A servo motor's rotor core is built from sheets of one shape, 108 mm long in all. It is divided into four equal packs, each with its own ring of eight magnets.

- Shaft: 36.04 mm across, with one straight key, 5 mm wide, its top 20 mm from the axis.
- Magnets: 24 mm wide, flat underneath, 4.5 mm thick at the middle; their outside lies on a 78 mm circle.
- The stator has 12 slots. The pull between its teeth and the magnets must cancel from pack to pack.
- The magnets' flux through the core is steady.
- Packs must not be mixed up in assembly.
- The rotor should be light to accelerate.
- 5,000 motors a year take 1,080,000 sheets.

Twelve slots and eight poles repeat their pull every 15°, so four packs must stand 15 / 4 = 3.75° apart. With one straight key, the sheet itself has to provide that step. It has four keyways, each in the gap between two poles and each shifted 3.75° further against the poles. One die then makes all four packs, and a 2 mm hole just outside the first keyway tells them apart. This holds only while all four face the same way: a pack turned end for end takes another's angle, and the pull no longer cancels. The same hole shows it, with 2 mm of steel to the 10 mm hole on one side and 6.7 mm to that on the other. Seen from the shaft end, the nearer one must lie anticlockwise of it in every pack.

The outside is an octagon, 69 mm across its flats: 78 less two magnets of 4.5. Ribs 0.8 mm high leave 24.2 mm between them, which places each magnet while its glue sets.

The 36 mm bore is 0.04 mm tight on the shaft. Each keyway is 5.1 mm wide and clears the key's top by 0.3 mm. Eight 10 mm holes under the poles' middles, where little flux crosses, take out weight.

Steady flux allows M400-50A of 0.5 mm, 54 sheets to a pack, stamped on a progressive die from varnished strip.

The part in build123d (millimetres):

```python
"""Rotor lamination."""

from math import cos, radians, sin
from build123d import *

POLES, PACKS = 8, 4  # each pack of laminations carries one ring of magnets, north and south in turn
SHEET_T = 0.5  # the rotor's flux is steady
DETENTS = 24  # a turn, with 12 slots and 8 poles
SKEW = 360 / DETENTS / PACKS  # from pack to pack, so that their cogging cancels
MARK_D, MARK_AT = 2, 24  # tells the first keyway from the others
CORE_FLATS = 69
CORE_RIB_H = 0.8
MAGNET_W, MAGNET_PLAY = 24, 0.1
LIGHTENING_D, LIGHTENING_CIRCLE = 10, 54
CORE_KEY, CORE_KEYWAY_DEPTH, CORE_KEY_PLAY, CORE_KEY_CLEAR = (100, 5, 5), 3, 0.1, 0.3  # clocks the four packs
CORE_SEAT_D = 36
CORE_KEY_UP = CORE_SEAT_D / 2 - CORE_KEYWAY_DEPTH


def polar(r, angle):
    return r * cos(radians(angle)), r * sin(radians(angle))


def turned(x, y, angle):
    return x * cos(radians(angle)) - y * sin(radians(angle)), x * sin(radians(angle)) + y * cos(radians(angle))


def outline(corners, plane=Plane.XY):
    """A sketch through corners (x, y) or (x, y, radius)."""
    with BuildSketch(plane) as sketch:
        Polygon(*[c[:2] for c in corners], align=None)
        for radius in sorted({c[2] for c in corners if len(c) > 2}):
            round_ones = [Vector(*c[:2]) for c in corners if c[2:] == (radius,)]
            fillet([v for v in sketch.vertices() if any((Vector(v) - corner).length < 0.001 for corner in round_ones)], radius)
    return sketch.sketch


def both_sides(half):
    """Corners above the X axis, and their mirror images below it."""
    return half + [(c[0], -c[1], *c[2:]) for c in reversed(half)]


def core_corners():
    """A flat for each row of magnets, between low ribs."""
    flat, half = CORE_FLATS / 2, MAGNET_W / 2 + MAGNET_PLAY
    pole = [(flat + CORE_RIB_H, -half, 0.25), (flat, -half, 0.25), (flat, half, 0.25), (flat + CORE_RIB_H, half, 0.25)]
    return [(*turned(x, y, k * 360 / POLES), r) for k in range(POLES) for x, y, r in pole]


def keyway_angle(pack):
    """The lamination has a keyway for each pack. Each lies between two poles, off their middle by its pack's share of the skew."""
    return pack * 360 / PACKS + 180 / POLES - (pack - (PACKS - 1) / 2) * SKEW


def keyway_corners(pack):
    """Runs out into the bore."""
    half = (CORE_KEY[1] + CORE_KEY_PLAY) / 2
    corners = both_sides([(CORE_KEY_UP + CORE_KEY[2] + CORE_KEY_CLEAR, half, 0.25), (CORE_KEY_UP + 1, half)])
    return [(*turned(*c[:2], keyway_angle(pack)), *c[2:]) for c in corners]


with BuildPart() as sheet:
    with BuildSketch():
        add(outline(core_corners()))
        Circle(CORE_SEAT_D / 2, mode=Mode.SUBTRACT)
        with PolarLocations(LIGHTENING_CIRCLE / 2, POLES):  # under the middle of each pole, where little flux crosses
            Circle(LIGHTENING_D / 2, mode=Mode.SUBTRACT)
        for pack in range(PACKS):
            add(outline(keyway_corners(pack)), mode=Mode.SUBTRACT)
        with Locations(polar(MARK_AT, keyway_angle(0))):
            Circle(MARK_D / 2, mode=Mode.SUBTRACT)
    extrude(amount=SHEET_T)

result = sheet.part
```
